Inside an electric cylinder's 33 mm bore, a carrier joins the ball nut to the tubular rod that it pushes with 100 N. Measured from the rod's rear end face, where the tube is 21.96 mm outside with an M19 x 1 thread 12 mm deep, the nut's flange (32 mm, 27 mm across its flats, four M3 on a 25 mm circle, screws entering 6.8 mm) bears 24 mm further back, with its 19.98 mm barrel reaching 20 mm forward round a 10 mm screw; a slit plastic guide ring, 29.9 mm inside and 13.9 mm long, must be held against that flange. In a rare overrun the carrier strikes a rubber ring of 23 to 29 mm round the rod with 3 kN, and air must pass it lengthwise and escape from inside the rod; the yearly quantity is 1,000.

Nut seat, ring seat and rod thread must share an axis, so the carrier is turned from 6061-T6, which also keeps the moving mass low.

In front is an 8 mm length of M19 x 1 with a 17.4 x 2 mm relief and a 12 mm bore for the screw. An overrun pulls on this neck: 3,000 / 125 mm² = 24 MPa. Next comes a 32 mm collar, 10 mm long. Its front face seats the rod and strikes the rubber, and its rear face traps the guide ring against the nut's flange on a 29.88 mm seat.

Flats 27 mm across run along collar and ring seat in line with the nut's, for a spanner and for air under the ring. A 2 mm hole in one flat vents the rod's inside.

The M3 threads are 8 mm deep. Only about 0.9 mm of wall lies outside them, the price of fitting screws between barrel and ring.

The part in CadQuery (millimetres):

```python
"""Nut carrier. z runs rearward from the front end of its threaded nose; the rod's rear end face lies at z = 10."""

import math
import cadquery as cq

CORE = {3: 2.5, 4: 3.3, 5: 4.2}  # tap drills
DRILL_POINT = 140
LEAD_IN = 0.5
EDGE = 0.3
NUT_D = 20
NUT_L = 20
NUT_FLANGE_D = 32
NUT_PCD = 25
NUT_AF = 27  # flats on nut and carrier take a spanner, and let air pass under the wear ring
CARRIER_L, CARRIER_NOSE, CARRIER_BORE = 34, 10, 12
CARRIER_TAP, CARRIER_DRILL = 8, 10
CARRIER_VENT_D, CARRIER_VENT_Z = 2, 12  # the rod's inside breathes here and not through the nut
WEAR_BORE = 29.9
WEAR_L = 13.9
ROD_THREAD = 19
RELIEF_D, RELIEF_W = 17.4, 2

CARRIER_THREAD, CARRIER_COLLAR = CARRIER_NOSE - RELIEF_W, CARRIER_L - WEAR_L - 0.1


def cylinder(diameter, start, end):
    return cq.Workplane("XY", origin=(0, 0, start)).circle(diameter / 2).extrude(end - start)


def blind_tapped(size, tap, drill):
    """The room of a blind tapped hole that runs down from z = 0."""
    core = CORE[size] / 2
    point = core / math.tan(math.radians(DRILL_POINT / 2))
    return (
        cq.Workplane("XZ")
        .polyline([(0, 0), (size / 2, 0), (size / 2, -tap), (core, -tap), (core, -drill), (0, -drill - point)])
        .close()
        .revolve(360, (0, 0, 0), (0, 1, 0))
    )


def flats(across, start, length):
    """What two spanner flats take away."""
    return (
        cq.Workplane("XY", origin=(0, 0, start))
        .pushPoints([(-across, 0), (across, 0)])
        .rect(across, across)
        .extrude(length)
    )


nose = cylinder(ROD_THREAD, 0, CARRIER_THREAD).faces("<Z").edges().chamfer(0.8)
relief = cylinder(RELIEF_D, CARRIER_THREAD, CARRIER_NOSE)
collar = cylinder(NUT_FLANGE_D, CARRIER_NOSE, CARRIER_COLLAR).faces("<Z").edges().chamfer(EDGE)
wear_seat = cylinder(WEAR_BORE - 0.02, CARRIER_COLLAR, CARRIER_L).faces(">Z").edges().chamfer(EDGE)

carrier = (
    nose.union(relief)
    .union(collar)
    .union(wear_seat)
    .cut(cylinder(CARRIER_BORE, 0, CARRIER_L))
    .cut(cylinder(NUT_D, CARRIER_L - NUT_L - 0.5, CARRIER_L))
)
carrier = carrier.faces("<Z").edges(cq.selectors.RadiusNthSelector(0)).chamfer(LEAD_IN)
carrier = carrier.faces(">Z").edges(cq.selectors.RadiusNthSelector(0)).chamfer(LEAD_IN)

tapped = blind_tapped(3, CARRIER_TAP, CARRIER_DRILL).val()
nut_holes = (
    cq.Workplane("XY", origin=(0, 0, CARRIER_L))
    .polarArray(NUT_PCD / 2, 45, 360, 4)
    .eachpoint(lambda loc: tapped.moved(loc), True)
)
vent = cq.Workplane("YZ", origin=(0, 0, CARRIER_VENT_Z)).circle(CARRIER_VENT_D / 2).extrude(NUT_AF)

result = carrier.cut(nut_holes).cut(flats(NUT_AF, 0, CARRIER_L)).cut(vent)
```
